- Joins a truck's coupling plate to a bracket on the tractor. The plate rocks about it.
- Datum: outer face of the plate's outer ear, distances inward. Two ears, each about 16 mm thick, with 32 mm bores; the inner one ends at 136 mm.
- Between them sits the bracket, 96 mm wide, bored for a 31.75 mm pin.
- A 12.7 mm screw, fitted later, crosses the pin's axis 30 mm outside the ear and is all that keeps the pin in. Even when slid out against it, the pin must fill both ears.
- The plate's skirt passes 22 mm above the axis.
- Pull: 333 kN fore and aft through the bracket. The vertical load goes elsewhere.
- Pushed in by hand from the side, under a truck; salt and water.
- 8,000 a year, two for each plate.

The bracket fixes the diameter at 31.75 mm, so strength has to come from the steel. Shear is 333,000 / (2 × 792) = 210 MPa. Bending is the hard part: an estimated 950 MPa at full pull, against a yield of about 1,100 for 42CrMo4 at 38 HRC. That holds only if the bracket's push on each side is centred within 6 mm of its face, which stops 4 mm short of the ear: 166,500 × (8 + 4 + 6) / 3,142. Spread evenly over the 96 mm, the same pull would bend the pin to about 1,900 MPa, far past yield. So the pin isn't yet shown to hold the full pull, and it needs a test in its bracket before it is made in number.

The length follows from the screw. Its near side is 23.7 mm from the ear and the head is 16 mm thick, so the pin can slide out 7.7 mm. At 147 mm long, less a 2 mm chamfer, it then still reaches 137 mm and fills the inner ear.

The head is 41 mm across, which passes 1.5 mm under the skirt.

At 8,000 a year, heading wastes less steel than turning the head from bar. The pin is then hardened, zinc plated and baked, since steel this hard can turn brittle in plating.

The part in FreeCAD (millimetres):

```python
"""Bracket pin. The head's underside, which meets the outer ear, is at z = 0; inward is -z."""

import FreeCAD as App
import Part
from FreeCAD import Vector

BRACKET_PIN_D = 31.75
BRACKET_PIN_L = 147
BRACKET_HEAD = (41, 16)
BRACKET_CHAMFER = 2

head = Part.makeCylinder(BRACKET_HEAD[0] / 2, BRACKET_HEAD[1])
shank = Part.makeCylinder(BRACKET_PIN_D / 2, BRACKET_PIN_L, Vector(0, 0, -BRACKET_PIN_L))
pin = head.fuse(shank).removeSplitter()

# The rims of the two end faces
end_rims = [
    e for e in pin.Edges
    if isinstance(e.Curve, Part.Circle) and abs(e.Curve.Center.z) > 1
]
result = pin.makeChamfer(BRACKET_CHAMFER, end_rims)

Part.show(result)
```
